On a museum robot's forearm, a small bright button marks the point about which the wrist bends. It is there to be seen and carries no load.

Requirements:
- It sits on a flat, 3 mm thick aluminium cover, with an M3 thread right through the cover on the wrist's axis.
- A shaft turns on the same axis. Its end is 1.5 mm behind the cover's inner face, and no screw may touch it.
- The flat round the axis has a radius of 24 mm.
- The hand swings close by and visitors look along the arm, so it should be low and have no sharp edge.
- It must come off with a hand tool.
- Indoor use, three a year.

A round button with one central screw is a lathe job: crowned, drilled and parted off a 6061-T6 bar. I make it Ø18, well inside the flat, and 4 mm high at the pole. The edge is 1.5 mm high with its corner rounded.

The screw decides the inside. An M3 × 6 button head seats 2.5 mm above the cover, which leaves 3.5 mm of shank. That fills the 3 mm thread and comes 0.5 mm through, so 1 mm remains to the turning shaft. A lower seat would use up that gap.

The head lies in a Ø6.2 counterbore and comes almost level with the pole, so it finishes the crown. The cap is solid, as hollowing so small a piece would save nothing worth having.

The model, in build123d:

```python
"""Pivot cap."""

import math
from build123d import *

CLEAR = {3: 3.4, 4: 4.5, 5: 5.5, 6: 6.6, 8: 9, 10: 11, 12: 13.5}
CBORE = {3: 6.2, 4: 7.6, 5: 9.5, 6: 11, 8: 14.5, 10: 17.5}
PIVOT_CAP_D = 18
PIVOT_CAP_CROWN = 4
SMALL_CAP_EDGE = 1.5
PIVOT_CAP_GRIP = 2.5
UP = (Align.CENTER, Align.CENTER, Align.MIN)


def disc(d, z0, z1, at=((0, 0),), mode=Mode.ADD):
    """Round bosses from z0 to z1."""
    with Locations(*[(x, y, min(z0, z1)) for x, y in at]):
        Cylinder(d / 2, abs(z1 - z0), align=UP, mode=mode)


def bore(d, z0, z1, at=((0, 0),)):
    """Round holes from z0 to z1."""
    disc(d, z0, z1, at, Mode.SUBTRACT)


def counterbore(m, z_head, z_face, z_end, at):
    """Holes for cap screws whose heads seat at z_head."""
    bore(CBORE[m], z_head, z_face, at)
    bore(CLEAR[m], z_head, z_end, at)


def rim_at(part, d, z):
    """The round edge of that diameter at that height."""
    return [e for e in part.edges().filter_by(GeomType.CIRCLE) if abs(e.radius - d / 2) < 0.005 and abs(e.arc_center.Z - z) < 0.005]


def crown_radius(r, rise):
    return (r * r + rise * rise) / (2 * rise)


def make_crowned_cap(d, edge, crown, hollow_d, wall):
    """A cap with a flat back on z = 0, hollowed from behind unless hollow_d is 0, as it is here."""
    radius = crown_radius(d / 2, crown - edge)
    with BuildPart(mode=Mode.PRIVATE) as cap:
        with BuildSketch(Plane.XZ):
            with BuildLine():
                RadiusArc((0, crown), (d / 2, edge), radius)
                Polyline((d / 2, edge), (d / 2, 0), (0, 0), (0, crown))
            make_face()
        revolve(axis=Axis.Z)
        fillet(rim_at(cap.part, d, edge), edge * 0.35)
        if hollow_d:
            bore(hollow_d, 0, crown - radius + math.sqrt(radius**2 - (hollow_d / 2) ** 2) - wall)
    return cap.part


with BuildPart() as cap:
    add(make_crowned_cap(PIVOT_CAP_D, SMALL_CAP_EDGE, PIVOT_CAP_CROWN, 0, 0))
    counterbore(3, PIVOT_CAP_GRIP, PIVOT_CAP_CROWN, 0, [(0, 0)])

result = cap.part
```
